- An upright between two doors at the back of a machine hood. The doors' locks catch on it.
- It stands between a sheet metal sill and lintel that are 588 apart, and is welded to both. The sill has a 6 mm hole under the upright's middle, which vents a hollow one for welding.
- Depths are measured inward from the doors' outer face. The doors are 20 deep. Each lock turns a flat tongue whose front face is at depth 36.
- The lock spindles are 48 to each side of the middle, near mid-height, and each tongue reaches 45 toward the middle.
- Two magnetic catches near the top leave 34 between them.
- Someone may pull at both locked handles with 150 N each.
- Painted with the hood; 200 a year.

Between the doors' backs at 20 mm and the tongues at 36 mm there are 16 mm. A standard tube of 30 x 15 x 1.5 mm fits with 0.5 mm to spare at each side, so the doors close freely and the locks don't rattle much. I saw it to 588 mm and weld it in; a folded channel would cost two bends and twist more easily.

The tongues end 3 mm from the middle, so each one overlaps the tube by 12 mm. At 30 mm the tube also passes between the catches.

With both handles pulled, 300 N acts near the middle. Taken as simply supported, with I = (30 x 15³ - 27 x 12³) / 12 = 4,550 mm⁴, it bends by 1.3 mm and sees 73 MPa. S235 allows three times that, and the welded ends help further.

The model, in build123d:

```python
"""Hood mullion. Stands between sill and lintel; each door's lock turns its tongue behind it."""

from build123d import *

UP = (0, 0, 1)
RIGHT = (1, 0, 0)
BACK = (0, 1, 0)
CUT = Mode.SUBTRACT


def pm(half, middle=0):
    """Two places, half to each side of a middle."""
    return (middle - half, middle + half)


TUBE = 40
TUBE_WALL = 2
TUBE_R = 3
REAR_OPENING = (385, 960, 1548)
MULLION = (30, 15)
MULLION_WALL = 1.5
MULLION_R = 2


def across(axis, at):
    """The sketch plane square to an axis: y, z across X; x, z across Y; x, y across Z."""
    return {"X": Plane.YZ.offset(at), "Y": Plane.XZ.offset(-at), "Z": Plane.XY.offset(at)}[axis]


def pull(sketch, axis, span, mode=Mode.ADD):
    """Extrudes a sketch along an axis, from span[0] to span[1]."""
    extrude(across(axis, min(span)) * sketch, amount=abs(span[1] - span[0]), dir={"X": RIGHT, "Y": BACK, "Z": UP}[axis], mode=mode)


def tube(length, high, axis, wide=TUBE, wall=TUBE_WALL, r=TUBE_R):
    """Rectangular steel tube, EN 10219, about its middle."""
    with BuildSketch() as section:
        RectangleRounded(wide, high, r)
        RectangleRounded(wide - 2 * wall, high - 2 * wall, r - wall, mode=CUT)
    pull(section.sketch, axis, pm(length / 2))


with BuildPart() as mullion:
    tube(REAR_OPENING[2] - REAR_OPENING[1], MULLION[1], "Z", MULLION[0], MULLION_WALL, MULLION_R)

result = mullion.part
```
